This is the clear front of a white roof light on a small snow vehicle. Behind it, an LED strip of 252 x 9 mm lies in a recess of 257 x 10 mm, centred in the face of a black acrylic holder that measures 264 x 19 mm. The lens is glued to that face and must cover the recess all round, so that snow and melt water stay out.

It may stand up to 25 mm proud of the holder. People brush snow off it by hand and with a broom, so it should have no sharp edges. Temperatures run from -20 to 40 °C. We build 250 vehicles a year, with one such light each.

Acrylic suits this lens twice over. It passes the light and stands weather, and it grows at the same rate as the acrylic holder. Over 60 degrees a bar this long changes by about 262 x 0.00007 x 60 = 1.1 mm; with a holder of another material, the glue line would have to take much of that.

The outline is 262 x 16 mm. That laps the recess by 2.5 mm at the ends and 3 mm along the sides, which is the width of the glue, and stays inside the holder's edge. The back is flat.

At 8 mm it is thick enough for a generous rounding: the front edge has a radius of 3 mm and the corners 4.5 mm, so a broom slides over it. All of this is open to a router with a straight and a rounding cutter, from sheet, and 250 a year need no mould.

The model, in build123d:

```python
"""Roof bar lens."""

import math
from build123d import *

LEAN = 33
AERIAL_OFF = 1.3
AERIAL_GROOVE = (2.2, 4)
STRIP_L = {"bar": 252, "corner": 72, "marker": 43}
LENS_T, LENS_EDGE, LENS_CORNER = 8, 3, 4.5
BAR_LENS, TAIL_LENS, MARKER_LENS = (262, 16), (84, 16), (51, 11, 6)
HEAD_LENS = (87, 14.5, 18)  # length, height inboard, height outboard
CORNER_LAMPS = {"head": (179, 10.5, 8.5), "tail": (182, 15, 9.5)}  # middle x, set back, height


def tan(degrees):
    return math.tan(math.radians(degrees))


def aerial_x(lamp):
    """Where an aerial comes through the holder of a tail or marker lamp, inboard of its middle."""
    return STRIP_L[{"tail": "corner"}.get(lamp, lamp)] / 2 + AERIAL_OFF


def aerial_groove(lamp):
    return (2 * aerial_x(lamp) + AERIAL_GROOVE[0], *AERIAL_GROOVE)


def lens_outline(kind, side=1):
    with BuildSketch() as outline:
        if kind == "head":
            length, inboard, outboard = HEAD_LENS
            foot = 1 - CORNER_LAMPS["head"][2]
            corners = [(length / 2, foot), (length / 2, foot + inboard), (outboard * tan(LEAN) / 2 - length / 2 + 1, foot + outboard), (-length / 2 - 2, foot)]
            Polygon(*[(side * x, y) for x, y in corners][::side], align=None)
            fillet(outline.vertices(), 3.5)
        else:
            RectangleRounded(*{"bar": BAR_LENS, "tail": TAIL_LENS, "marker": MARKER_LENS[:2]}[kind], LENS_CORNER)
    return outline.sketch


kind = "bar"
side = 1

with BuildPart() as lens:
    extrude(lens_outline(kind, side), MARKER_LENS[2] if kind == "marker" else LENS_T, dir=(0, 0, 1))
    fillet(lens.edges().group_by(Axis.Z)[-1], LENS_EDGE)
    if kind in ("tail", "marker"):
        length, width, depth = aerial_groove(kind)
        with BuildSketch():
            SlotOverall(length, width)
        extrude(amount=depth, mode=Mode.SUBTRACT)

result = lens.part
```
